Turning loose on a fixed 2 mm steel pin, this gear takes the motor's drive round a right angle. Heights are from the motor's axis, which crosses the pin. The motor pinion has 9 teeth of module 0.5 with 0.45 profile shift, 5.8 mm over the tips and 3.5 mm at the root, and is toothed from 4.75 to 8.15 mm from the pin. This gear must turn at 1/2.89 of its speed and drive a 36-tooth wheel at a quarter of its own. That wheel has module 0.5 with -0.4 profile shift, is centred 11.25 mm away, lies from -1.3 to +0.7 mm and has a 9.48 mm tip radius. A 4.2 mm boss supports this gear at -4.4 mm, and the next gear on the pin begins at +3.2 mm. Below -1.4 mm another boss stands 7.6 mm from the pin's axis. It turns at 1,700 rpm and takes 4.0 N mm at stall, in grease. Yearly need: 100,000.

The two ratios give 26 crown teeth and a 9-tooth pinion above them. Moulded together in acetal they stay aligned and need no joint.

The crown teeth are the shape that a rack takes when the motor pinion rolls on it, so they change along their length. Closer in than 6.1 mm the pinion has no involute left to roll on, and at 7.3 mm the teeth have narrowed almost to a point. That leaves a toothed ring from 6.2 to 7.3 mm, which is enough for 4.0 / 6.75 = 0.6 N. The disc behind it is 1.4 mm thick with a 7.4 mm radius, and clears the neighbouring boss by 0.2 mm.

The crown's tips stop 0.55 mm below the 36-tooth wheel, which passes over them. The small pinion runs up to +3.1 mm and leaves 0.1 mm of end play. The bore is 2.1 mm, with a lead-in for the pin.

The model, in build123d:

```python
"""Crown gear."""

import math
from build123d import *

LOW = (Align.CENTER, Align.CENTER, Align.MIN)
DRAFT = 1
MODULE, PRESSURE_ANGLE, BACKLASH, ROOT_GAP = 0.5, 20, 0.1, 0.1
PINION, CROWN_TEETH, CROWN_PINION = (9, 0.45, 0.85, 1.45), 26, (9, 0.5, 0.85, 1.65)
PIN_D = 2
PIN_PLAY = 0.1
END_PLAY = 0.1
LEAD_IN = 0.3
CROWN_BACK, CROWN_RIM = -4.4, (6.2, 7.3)  # the load seats its back on the pin's boss
THIRD_BACK = 3.2


def polar(radius, angle):
    return radius * math.cos(math.radians(angle)), radius * math.sin(math.radians(angle))


def lean(height, draft=DRAFT):
    return height * math.tan(math.radians(draft))


def bore(diameter, start, end, draft=0.0):
    """A hole along z that opens at start, with a lead-in there; with draft it has its diameter half way down."""
    way, r, taper = math.copysign(1, end - start), diameter / 2, lean(abs(end - start) / 2, draft)
    with BuildPart() as hole:
        with BuildSketch(Plane.XZ):
            Polygon((0, start), (r + taper + LEAD_IN, start), (r + taper, start + way * LEAD_IN), (r - taper, end), (0, end), align=None)
        revolve(axis=Axis.Z)
    return hole.part


def tip_radius(gear):
    return MODULE * (gear[0] / 2 + gear[1] + gear[2])


def root_radius(gear):
    return MODULE * (gear[0] / 2 + gear[1] - gear[3])


def base_radius(gear):
    return MODULE * gear[0] / 2 * math.cos(math.radians(PRESSURE_ANGLE))


def half_tooth(gear, radius):
    """Half the angle that an involute tooth covers at this radius, in degrees."""
    teeth, shift = gear[:2]
    involute, pressure = lambda a: math.tan(a) - a, math.radians(PRESSURE_ANGLE)
    thickness = MODULE * (math.pi / 2 + 2 * shift * math.tan(pressure)) - BACKLASH / 2
    return math.degrees(thickness / (MODULE * teeth) + involute(pressure) - involute(math.acos(min(base_radius(gear) / radius, 1))))


def spur(gear, phase=0.0):
    """The outline of a spur gear. Phase 0 puts a tooth on +x, 0.5 a gap."""
    step, root, tip = 360 / gear[0], root_radius(gear), tip_radius(gear)
    foot = max(base_radius(gear), root)
    radii = (foot, foot + 0.4 * (tip - foot), tip)
    with BuildSketch() as outline:
        with BuildLine():
            for k in range(gear[0]):
                at = (k + phase) * step
                flank = lambda r, way: polar(r, at + way * half_tooth(gear, r))
                for way in (-1, 1):
                    ThreePointArc(*[flank(r, way) for r in radii])
                    if foot > root:
                        Line(flank(root, way), flank(foot, way))
                Line(flank(tip, -1), flank(tip, 1))
                Line(flank(root, 1), polar(root, at + step - half_tooth(gear, root)))
        make_face()
    return outline.sketch


CROWN_ROOT = -tip_radius(PINION) - ROOT_GAP
CROWN_TIP = -root_radius(PINION) - ROOT_GAP


def crown_section(radius):
    """A crown tooth at this radius: the rack that the motor pinion rolls on there."""
    rolling = radius * PINION[0] / CROWN_TEETH
    slope = math.tan(math.acos(base_radius(PINION) / rolling))
    half = math.pi * radius / CROWN_TEETH - rolling * math.radians(half_tooth(PINION, rolling)) - BACKLASH / 2
    top, foot = half - slope * (CROWN_TIP + rolling), half + slope * (-rolling - CROWN_ROOT)
    with BuildSketch(Plane.YZ.offset(radius)) as section:
        Polygon((-foot, CROWN_ROOT), (foot, CROWN_ROOT), (top, CROWN_TIP), (-top, CROWN_TIP), align=None)
    return section.sketch


sections, small = [crown_section(r) for r in CROWN_RIM], spur(CROWN_PINION, 0.5)
top = THIRD_BACK - END_PLAY
seat = bore(PIN_D + PIN_PLAY, CROWN_BACK, top)
with BuildPart() as tooth:
    loft(sections)
with BuildPart() as gear:
    with Locations((0, 0, CROWN_BACK)):
        Cylinder(CROWN_RIM[1] + END_PLAY, CROWN_ROOT - CROWN_BACK, align=LOW)
    with PolarLocations(0, CROWN_TEETH, 180 / CROWN_TEETH):
        add(tooth.part)
    extrude(Pos(0, 0, CROWN_ROOT) * small, amount=top - CROWN_ROOT, dir=(0, 0, 1))
    add(seat, mode=Mode.SUBTRACT)

result = gear.part
```
